- One leaf of a double door on a control cabinet. It shuts first and has no lock; the second leaf must hold it shut.
- Datum: centre of the doorway, on the cabinet's outer face.
- Doorway: 802 mm wide, 1230 mm high. The second leaf begins 1.5 mm past the centreline, and its free edge ends 23 mm behind the face.
- Hinges: a sprung 6 mm pin at top and bottom, 390 mm from the centreline and 9 mm behind the face, each with a 2.5 mm washer.
- Seal: foam round the doorway, its free surface 22 mm behind the face, to be squeezed 3 mm. A 16 mm strip runs down the middle, from 9 mm on this leaf's side to 7 mm beyond.
- Must open past 90 degrees and sit flush when shut.
- Cutting dust outside, electronics inside.
- Two per cabinet, 120 a year.

The seal sets the depth: 22 mm to the foam plus 3 mm of squeeze makes a tray 25 mm deep. Folded from 2 mm S235, its four sides stiffen the face, and three of them press their edges into the foam.

The leaf's face is 396.5 × 1224 mm, which leaves 3 mm at the doorway's top, bottom and hinge side, and 3 mm to the other leaf. The washers fill most of the gap at top and bottom.

At the free edge the rear of the tray turns outward in an 11 mm lip. It lies on the middle foam strip and behind the second leaf, which bears on it and so holds this leaf shut without a lock.

The pins enter 6.2 mm holes drilled in line through the top and bottom sides. With the axis 9 mm behind the face and 11 mm from the doorway's edge, the leaf swings 101 degrees before it touches.

Folding alone would not keep the dust out. It leaves the face without a 5 mm square at each corner, the free side with a 5 mm notch at each end of the lip, and a 0.5 mm slit down each corner; all of them lead past the foam. So the corners are welded shut before painting, notches included, and ground to the round of the bends. A square corner at the hinge side would reach 12 mm from the axis and catch the doorway, which is 11 mm away.

Steel on steel, the second leaf's edge would let dust in over the lip, as the middle strip lies behind it. A self-adhesive foam tape, 1 mm thick and 9 mm wide, therefore covers the lip's flat front from end to end, and is stuck on after painting. The lip lies 0.5 mm deeper than the tray's sides, with its front 23.5 mm behind the face, so the leaf sits flush with the tape squeezed to half. This squeezes the middle strip 3.5 mm instead of 3, which soft foam allows.

The part in CadQuery (millimetres):

```python
"""Cabinet door. In `result` the brief's datum lies at x 4195, y -135, z 865; +X points out of the cabinet and +Z up."""

import cadquery as cq

SHEET = 2
BEND = 2
CABINET_AT = (3840, -135, 0)
CAB_W = 710
DOOR_Z = (250, 1480)
DOOR_HALF = 401
DOOR_GAP = 3
DOOR_MID, DOOR_OPENING = sum(DOOR_Z) / 2, (2 * DOOR_HALF, DOOR_Z[1] - DOOR_Z[0])
DOOR = (DOOR_HALF - 1.5 * DOOR_GAP, DOOR_OPENING[1] - 2 * DOOR_GAP, 25)  # each leaf is a tray
DOOR_LIP = 11
TAPE_ROOM = 0.5  # the lip lies this much deeper than the sides, for a foam tape of 1 on its front, squeezed to half
HINGE_HOLE = 6.2
HINGE_INSET = (9, 8)
HINGE_X, HINGE_Y = CAB_W / 2 - HINGE_INSET[0], DOOR_HALF - DOOR_GAP - HINGE_INSET[1]

UPRIGHT = (True, True, False)


def tray(size, lip):
    """A tray with four folded sides that close at the corners; the side at +x ends in a lip that turns outward."""
    w, h, d, zone = size[0] / 2, size[1] / 2, size[2], BEND + SHEET
    top = SHEET - TAPE_ROOM
    folded = (
        cq.Workplane("XZ")
        .moveTo(w + lip, top)
        .lineTo(w + BEND, top)
        .tangentArcPoint((w, top + BEND), relative=False)
        .lineTo(w, d - zone)
        .tangentArcPoint((w - zone, d), relative=False)
        .lineTo(zone - w, d)
        .tangentArcPoint((-w, d - zone), relative=False)
        .lineTo(-w, 0)
        .lineTo(SHEET - w, 0)
        .lineTo(SHEET - w, d - zone)
        .tangentArcPoint((zone - w, d - SHEET), relative=False)
        .lineTo(w - zone, d - SHEET)
        .tangentArcPoint((w - SHEET, d - zone), relative=False)
        .lineTo(w - SHEET, top + BEND)
        .tangentArcPoint((w + BEND, -TAPE_ROOM), relative=False)
        .lineTo(w + lip, -TAPE_ROOM)
        .close()
        .extrude(h - zone - 1, both=True)
    )
    ends = (
        cq.Workplane("YZ")
        .moveTo(h, 0)
        .lineTo(h, d - zone)
        .tangentArcPoint((h - zone, d), relative=False)
        .lineTo(zone - h, d)
        .tangentArcPoint((-h, d - zone), relative=False)
        .lineTo(-h, 0)
        .lineTo(SHEET - h, 0)
        .lineTo(SHEET - h, d - zone)
        .tangentArcPoint((zone - h, d - SHEET), relative=False)
        .lineTo(h - zone, d - SHEET)
        .tangentArcPoint((h - SHEET, d - zone), relative=False)
        .lineTo(h - SHEET, 0)
        .close()
        .extrude(w - zone - 1, both=True)
    )
    folded = folded.union(ends)
    for s in (-1, 1):
        low = zone + 1 if s > 0 else 0
        side = cq.Workplane("XY", origin=(s * (w - SHEET / 2), 0, low)).box(
            SHEET, 2 * h, d - zone - 1 - low, centered=UPRIGHT
        )
        end = cq.Workplane("XY", origin=(0, s * (h - SHEET / 2), 0)).box(
            2 * (w - SHEET - 0.5), SHEET, d - zone - 1, centered=UPRIGHT
        )
        folded = folded.union(side).union(end)
    return folded


def corner_welds(size):
    """The weld that shuts a tray's four corners, ground to the round of its bends."""
    w, h, d, zone = size[0], size[1], size[2], BEND + SHEET
    return (
        cq.Workplane("XY")
        .box(w, h, d, centered=UPRIGHT)
        .faces(">Z")
        .edges()
        .fillet(zone)
        .cut(cq.Workplane("XY").box(w - 2 * SHEET, h - 2 * SHEET, d - zone, centered=UPRIGHT))
        # only the corners stay
        .cut(cq.Workplane("XY").box(w - 2 * (zone + 1), h, d, centered=UPRIGHT))
        .cut(cq.Workplane("XY").box(w, h - 2 * (zone + 1), d, centered=UPRIGHT))
    )


def make_cabinet_door():
    """Shuts first; the other leaf then bears on its lip."""
    at = cq.Plane(
        origin=(CAB_W / 2 - DOOR[2], -(DOOR[0] + DOOR_GAP) / 2, DOOR_MID),
        xDir=(0, 1, 0),
        normal=(1, 0, 0),
    )
    folded = tray(DOOR, DOOR_LIP).union(corner_welds(DOOR))
    hinge_holes = (
        cq.Workplane("XY", origin=(HINGE_X, -HINGE_Y, DOOR_Z[0]))
        .circle(HINGE_HOLE / 2)
        .extrude(DOOR_OPENING[1])
    )
    return cq.Workplane(obj=folded.val().moved(cq.Location(at))).cut(hinge_holes)


result = make_cabinet_door().translate(CABINET_AT)
```
